- A rubbing foot under the front drive box of a small robot, for when the box settles into litter or drags over a ridge.
- The box's underside is flat, 70 mm above the floor, 80 mm long and 68 mm wide.
- At the front it offers two M5 threads, 12 mm deep and 20 mm apart across the box, both 9 mm behind its front edge. They lie 23 and 43 mm from the wheel side.
- Ground clearance must stay above 50 mm, screws included.
- Litter, droppings, ammonia; up to 200 N.
- One a year, to be replaced when worn.

Acetal slides well, takes up little water and stands litter, so it suits a wearing foot. I cut it by laser from 6 mm sheet: 27 x 49 mm with 4 mm corners.

It ends flush with the front edge of the box, where a ridge arrives first. Across the box it covers 16 to 65 mm from the wheel side, so both screws sit well inside it.

Its face lies 64 mm above the floor. In plain holes the round M5 heads would stand another 2.75 mm lower, at about 61 mm. On a flat hard surface or a ridge the heads would therefore touch before the plastic does. They would catch, and their sockets would wear until the foot couldn't be unscrewed. So each hole has a counterbore from below, 10 mm wide and 4 mm deep. That leaves 2 mm of acetal under the heads and sinks them 1.25 mm, which is then the most the face may wear.

The screws are M5 x 12, which have 10 mm of thread in the box. An M5 x 16 would reach 14 mm into it and run past the end of the thread.

CAD program (CadQuery, mm):

```python
"""Skid, drawn upside down: z = 0 lies on the box's underside and z runs toward the floor.
The origin is the screw 43 mm from the wheel side; x runs forward, y away from the wheel."""

import cadquery as cq

CLEAR = {3: 3.4, 4: 4.5, 5: 5.5, 6: 6.6, 8: 8.4}
SKID_T = 6
SKID_POCKET = (10, 4)  # width and depth; sinks a round M5 head by 1.25
BOX_FOOT_SCREWS = [(x, z) for x in (-31, 31) for z in (23, 43)]
SKID_SCREWS = [(0, z - BOX_FOOT_SCREWS[3][1]) for _, z in BOX_FOOT_SCREWS[2:]]


def make_skid():
    return (
        cq.Workplane("XY", origin=(-18, -27, 0))
        .box(18 + 9, 27 + 22, SKID_T, centered=False)
        .edges("|Z")
        .fillet(4)
        .faces(">Z")
        .workplane(origin=(0, 0, SKID_T))
        .pushPoints(SKID_SCREWS)
        .cboreHole(CLEAR[5], *SKID_POCKET)
    )


result = make_skid()
```
